- Holds a glass sphere with a flashing lamp in the curved nose of an underwater vehicle.
- Datum: a plane square to the sphere's axis, at the skin; up is outward.
- Sphere: 170 mm across, centred 18 mm below the datum, 2.3 kg with its lamp. A cable leaves at its bottom and must stay free.
- Nose: a 5 mm skin with a 187 mm round hole. Its outer surface is supplied as a solid.
- Bonds: the seat is bonded to the skin with polyurethane sealant, and the sphere is bonded in the seat.
- Keeper: a flat ring seated 10 mm above the datum, held by six 4.8 mm tapping screws at x = −18, 0 and 18, y = ±108.
- Load: 68 N when the vehicle is snatched from the sea.
- Salt water and sun, six a year.

One side must fit a doubly curved skin and the other a sphere. At six a year that suits printing, in PETG.

A 186 mm body drops into the nose's hole. Outside it, a 202 mm rim and two lugs, 60 mm wide and 248 mm over their ends, are cut to the nose's own surface. They lie on the skin and spread the load. Under the lugs' ends the skin falls to 27.6 mm below the datum, so the lugs are drawn down to 30 mm and then cut to the nose. Drawn to 22 mm, their ends would stand up to 5.6 mm off it.

Below the sphere's centre the cup follows the glass with 0.5 mm of clearance for a bed of sealant, which keeps the glass from being carried on one edge. Above it the wall runs straight to the flat face, so that the sphere can go in. It is 7.5 mm thick inside the nose's hole and 15.5 mm in the rim. A 134 mm opening in the bottom frees the cable and lets water out.

A print of this width is true to some 0.3 mm. In a cup only 0.08 mm clear of the glass the sphere might jam, or rest on a high spot. So the cup's radius is 85.5 mm, and the sphere is bedded in soft sealant that fills the gap. Three strips of 0.5 mm rubber, laid in the cup near its opening and left there, keep the glass off the print while the sealant sets.

The seat is printed face down. The cup then closes in at no more than 39° from upright before the opening ends it, so it needs no support. Six 3.8 mm pilot holes, 15 mm deep, take the keeper's screws.

The part in FreeCAD (millimetres):

```python
"""Flasher seat. A cup let into the nose; its rim and two lugs lie on the skin."""

import FreeCAD as App
import Part
from FreeCAD import Vector
from math import acos, radians, sin, tan

SKIN = 5
HALF_BEAM, BACK_Z, SHOULDER_R, BILGE_R = 360, 882, 345, 90
CAMBER, LEAN = 2, 1.5  # degrees: fall of the back and rise of the bottom from the centreline, lean of the sides from the seam
DOME_X, DOME_Z, DOME_R, SKIRT_X, NECK_X = 215, 590, 238, 295, 255
BOW_X = 715
SEAM_Z = 265
SEAM_SLOPE = 5
KEEL_SLOPE = 2.4
FLASHER_AT, FLASHER_LEAN, FLASHER_R, FLASHER_SUNK, FLASHER_HOLE = (590, -212, 811), 36.5, 85, 18, 187
FLASHER_SCREWS = [(x, y) for x in (-18, 0, 18) for y in (-108, 108)]
TAPPING_HOLE = 3.8  # for a 4.8 tapping screw in plastic


def path(corners):
    """Lines through corners (x, y), rounded where a corner is (x, y, radius)."""
    spots, ends = [Vector(c[0], c[1], 0) for c in corners], []
    for k, (corner, spot) in enumerate(zip(corners, spots)):
        if len(corner) < 3:
            ends.append([spot])
            continue
        back, on = (spots[k - 1] - spot).normalize(), (spots[k + 1] - spot).normalize()
        half, radius = acos(back.dot(on)) / 2, corner[2]
        middle = (back + on).normalize()
        ends.append([spot + back * (radius / tan(half)), spot + middle * (radius * (1 / sin(half) - 1)), spot + on * (radius / tan(half))])
    curves = []
    for k, end in enumerate(ends):
        if len(end) == 3:
            curves.append(Part.Arc(*end))
        if k < len(ends) - 1 and (ends[k + 1][0] - end[-1]).Length > 1e-6:
            curves.append(Part.LineSegment(end[-1], ends[k + 1][0]))
    return curves


def rod(d, z0, z1):
    return Part.makeCylinder(d / 2, z1 - z0, Vector(0, 0, z0))


def drilled(d, depth):
    """A blind hole from z = 0 down, with the drill's point."""
    point = Part.makeCone(0, d / 2, 0.3 * d, Vector(0, 0, -depth - 0.3 * d))
    return rod(d, -depth, 3).fuse(point)


def rise(run, angle):
    return run * tan(radians(angle))


def seam_z(x):
    return SEAM_Z + rise(x - BOW_X, SEAM_SLOPE)


def keel_z(x):
    return rise(x - BOW_X, KEEL_SLOPE)


def narrowed(beam, height):
    """The half width where a leaning side meets the cambered back or bottom."""
    return (beam - rise(height, LEAN)) / (1 - rise(rise(1, CAMBER), LEAN))


def midbody(x, inset=0):
    """A row of the parallel body: keel, knuckle and back heights; half widths at the same three; bilge and shoulder radii."""
    low, seam, top, beam = keel_z(x) + inset, seam_z(x), BACK_Z - inset, HALF_BEAM - inset
    return low, seam, top, narrowed(beam, seam - low), beam, narrowed(beam, top - seam), BILGE_R - inset, SHOULDER_R - inset


NOSE_ROWS = [*((x, 0, DOME_Z - r, DOME_Z, DOME_Z + r, *[r] * 5) for x in (NECK_X - 110, NECK_X - 50, SKIRT_X + 10) for r in [DOME_R + SKIN + 1.2 + rise(x - DOME_X, LEAN)]),
             (340, 0, 322, 578, 843, 259, 262, 259, 240, 254), (368, 0, 265, 545, 850, 268, 283, 278, 203, 272),
             (397, 0, 160, 470, 856, 280, 301, 293, 160, 290), (435, 0, 68, 390, 862, 292, 317, 307, 125, 305),
             (495, 0, 21, 325, 869, 315, 336, 323, 108, 320), (590, 0, 5, 282, 877, 341, 353, 337, 96, 336),
             (BOW_X, 0, *midbody(BOW_X)), (BOW_X + 90, 0, -2.2, SEAM_Z, 884.2, 355.6, 362.2, 346.4, BILGE_R, SHOULDER_R)]


def half_outline(low, knuckle, top, w_low, w, w_top, bilge, shoulder):
    """Half a hull section, from the keel round to the back: X outward, Y up."""
    camber = min(CAMBER, (w_low - bilge) / 20)
    return path([(0, low), (w_low, low + rise(w_low, camber), bilge), (w, knuckle), (w_top, top - rise(w_top, camber), shoulder), (0, top)])


def faired(rows, count):
    """More rows, at even steps on curves through the given ones that never overshoot them."""
    steps = [max(b[0] - a[0], 2 * (b[1] - a[1]), 0.5 * abs(b[2] - a[2])) for a, b in zip(rows, rows[1:])]
    rates = [[(v - u) / h for u, v in zip(a, b)] for a, b, h in zip(rows, rows[1:], steps)]
    slopes = [rates[0], *([2 * p * q / (p + q) if p * q > 0 else 0 for p, q in zip(a, b)] for a, b in zip(rates, rates[1:])), rates[-1]]
    for i in range(count):
        s, k = i * sum(steps) / (count - 1), 0
        while k < len(steps) - 1 and s > steps[k]:
            s, k = s - steps[k], k + 1
        t, h = s / steps[k], steps[k]
        yield [(1 + 2 * t) * (1 - t) ** 2 * a + t * (1 - t) ** 2 * h * p + t * t * (3 - 2 * t) * b + t * t * (t - 1) * h * q
               for a, b, p, q in zip(rows[k], rows[k + 1], slopes[k], slopes[k + 1])]


def girth_points(row, count=36):
    """Points at even distances along half a hull section."""
    curves = half_outline(*row)
    lengths = [curve.length() for curve in curves]
    points = []
    for i in range(count + 1):
        s, k = i * sum(lengths) / count, 0
        while k < len(curves) - 1 and s > lengths[k]:
            s, k = s - lengths[k], k + 1
        first, last = curves[k].FirstParameter, curves[k].LastParameter
        points.append(curves[k].value(first + (last - first) * s / lengths[k]))
    return points


def nose_body():
    rings = []
    for x, _, *row in faired(NOSE_ROWS, 26):
        half = girth_points(row, 28)
        ring = [Vector(x, p.x, p.y) for p in half] + [Vector(x, -p.x, p.y) for p in half[-2:0:-1]]
        spline = Part.BSplineCurve()
        spline.interpolate(Points=ring, PeriodicFlag=True, Parameters=[float(k) for k in range(len(ring) + 1)])
        rings.append(Part.Wire([spline.toShape()]))
    return Part.makeLoft(rings, True, False, False, 8)


FLASHER = App.Placement(Vector(*FLASHER_AT), App.Rotation(Vector(1, 0, 0), FLASHER_LEAN))

cup = FLASHER_R + 0.5  # room for a bed of soft sealant

# to z = -30, since the skin falls to -27.6 under the lugs' ends
lugs = Part.makeBox(60, 248, 40, Vector(-30, -124, -30))
lugs = lugs.makeFillet(14, [e for e in lugs.Edges if e.BoundBox.ZLength > 39])
part = lugs.fuse(rod(2 * (FLASHER_R + 16), -30, 10)).removeSplitter()
part = part.cut(nose_body().transformed(FLASHER.inverse().toMatrix()))
part = part.fuse(rod(FLASHER_HOLE - 1, -75, 10)).removeSplitter()

bowl = Part.makeSphere(cup, Vector(0, 0, -FLASHER_SUNK), Vector(0, 0, 1), -90, 0, 360)
part = part.cut(rod(2 * cup, -FLASHER_SUNK, 12).fuse(bowl))
part = part.cut(rod(134, -80, 0))
for x, y in FLASHER_SCREWS:
    part = part.cut(drilled(TAPPING_HOLE, 15).translated(Vector(x, y, 10)))

result = part
Part.show(result)
```
